At the hose end of a lift-and-turn actuator, a cap must close the 42 mm square motor housing and keep the thrust bearing in place while the shaft's 12 mm air fitting slides in and out through it. Measured from the housing's face (z = 0, y up), the bearing's 37 mm outer ring ends at z = −2 and pushes outwards with up to 135 N, a 31 mm lock ring spins to z = 4, a 22.6 mm rotor nose to z = 11.5, and the fitting's hose end comes in as far as z = 15.5, where the hose must still be free. Four M3 tie screws on a 31 mm square have their heads seated at z = 8.5, a 2 mm dowel stands at (11, 18), and the machine's cable, which plugs in on top of the housing and runs back over the cap, needs a clamp with two M3 screws 14 mm apart; 800 a year.

The fitting's hose end stops at z = 15.5, so the cap is 15 mm long and the hose enters it only when a blow squeezes the buffer. It is milled from 6061 bar in two set-ups.

A 37 mm spigot, 2 mm long, reaches the bearing's outer ring and passes its 135 N to the four tie screws, about 34 N each. Inside, a 33.2 mm room clears the lock ring by 1.1 mm all round, and a 24.5 mm bore to z = 12.5 leaves 1 mm beyond the rotor nose. The remaining 2.5 mm end wall has a 14.4 mm hole, 1.2 mm clear of the fitting all round.

The tie-screw heads sit in counterbores 6.5 mm deep. The cable clamp's two M3 holes are 16 mm above the axis, close under the cable, with 6 mm of thread. There the metal is solid down to the lock ring's room, so the holes can stay blind.

The part in CadQuery (millimetres):

```python
"""Rear cap. Its z = 0 is the housing's face. A name that ends in _AT or _END is a distance along the axis from the actuator's middle, 75 mm inside that face."""

import math
import cadquery as cq

BODY, CORNER_D, CORNER_R = 42, 54, 1  # square section, its corners turned off
EDGE, LEAD_IN = 0.3, 0.4  # chamfers on outer edges, and on spigots and seats
FIT = 0.02
HOUSING_END = 75
REAR_END = 90
PITCHES = {1.6: 0.35, 2: 0.4, 2.5: 0.45, 3: 0.5, 5: 0.8}  # ISO coarse threads
DRILL_POINT = 0.3  # height of a 118 degree point over its diameter
DOWEL_D = 2
DOWEL_HOLE = 3.6
HOUSING_DOWEL = (11, 18)
LARGE_OD = 37
LARGE_W = 7
LARGE_AT = 66
TIE_SQUARE = 31
TIE_HOLE = 3.4
TIE_CBORE_D = 6
TIE_SEAT_AT = 83.5
CAP_SPIGOT_H = HOUSING_END - LARGE_AT - LARGE_W
CAP_ROOM_D, CAP_ROOM_AT, CAP_NOSE_D, CAP_NOSE_AT = 33.2, 79.6, 24.5, 87.5  # room for lock ring and rotor nose
CAP_BORE = 14.4
ANCHOR_X, ANCHOR_Y, ANCHOR_THREAD = 7, 16, 6  # two M3 in the rear face, for the clamp of the machine's cable


def turned(*corners):
    """A round feature about z, from the corners (diameter, z) of its half section."""
    points = [(d / 2, z) for d, z in corners]
    return cq.Workplane("XZ").polyline(points).close().revolve(360, (0, 0, 0), (0, 1, 0))


def seat(d, z0, z1, lead=LEAD_IN):
    """A bore from its chamfered mouth at z0 to z1."""
    return turned((0, z0), (d + 2 * lead, z0), (d, z0 + math.copysign(lead, z1 - z0)), (d, z1), (0, z1))


def drilled(d, depth):
    """A blind hole down from z = 0, with the drill's point."""
    return turned((0, 0), (d, 0), (d, -depth), (0, -depth - DRILL_POINT * d))


def core_depth(size, depth):
    """How deep a tapped hole is drilled."""
    return depth + 1.5 * PITCHES[size] + 0.05


def tapped(size, depth):
    """A blind tapped hole down from z = 0."""
    core, floor = size - PITCHES[size], core_depth(size, depth)
    return turned((0, 0), (size, 0), (size, -depth), (core, -depth), (core, -floor), (0, -floor - DRILL_POINT * core))


ANCHORS = [(s * ANCHOR_X, ANCHOR_Y) for s in (1, -1)]


def cap(length):
    """The cap without the fitting's hole and the cable clamp's threads. The spigot holds the thrust bearing's outer ring."""
    body = (
        cq.Workplane("XY")
        .rect(BODY, BODY)
        .extrude(length)
        .intersect(cq.Workplane("XY").circle(CORNER_D / 2).extrude(length))
        .edges("|Z")
        .fillet(CORNER_R)
        .faces("<Z or >Z")
        .edges()
        .chamfer(EDGE)
    )
    spigot = (
        cq.Workplane("XY")
        .circle((LARGE_OD - FIT) / 2)
        .extrude(-CAP_SPIGOT_H)
        .faces("<Z")
        .edges()
        .chamfer(LEAD_IN)
    )
    nose_room = cq.Workplane("XY").circle(CAP_NOSE_D / 2).extrude(CAP_NOSE_AT - HOUSING_END)
    dowel_hole = drilled(DOWEL_D, DOWEL_HOLE).rotate((0, 0, 0), (1, 0, 0), 180).translate((*HOUSING_DOWEL, 0))
    return (
        body.union(spigot)
        .cut(seat(CAP_ROOM_D, -CAP_SPIGOT_H, CAP_ROOM_AT - HOUSING_END, EDGE))
        .cut(nose_room)
        .faces(">Z")
        .workplane(origin=(0, 0, length))
        .rarray(TIE_SQUARE, TIE_SQUARE, 2, 2)
        .cboreHole(TIE_HOLE, TIE_CBORE_D, HOUSING_END + length - TIE_SEAT_AT)
        .cut(dowel_hole)
    )


length = REAR_END - HOUSING_END
rear = cap(length).cut(seat(CAP_BORE, length, 0))
for x, y in ANCHORS:
    rear = rear.cut(tapped(3, ANCHOR_THREAD).translate((x, y, length)))

result = rear
```
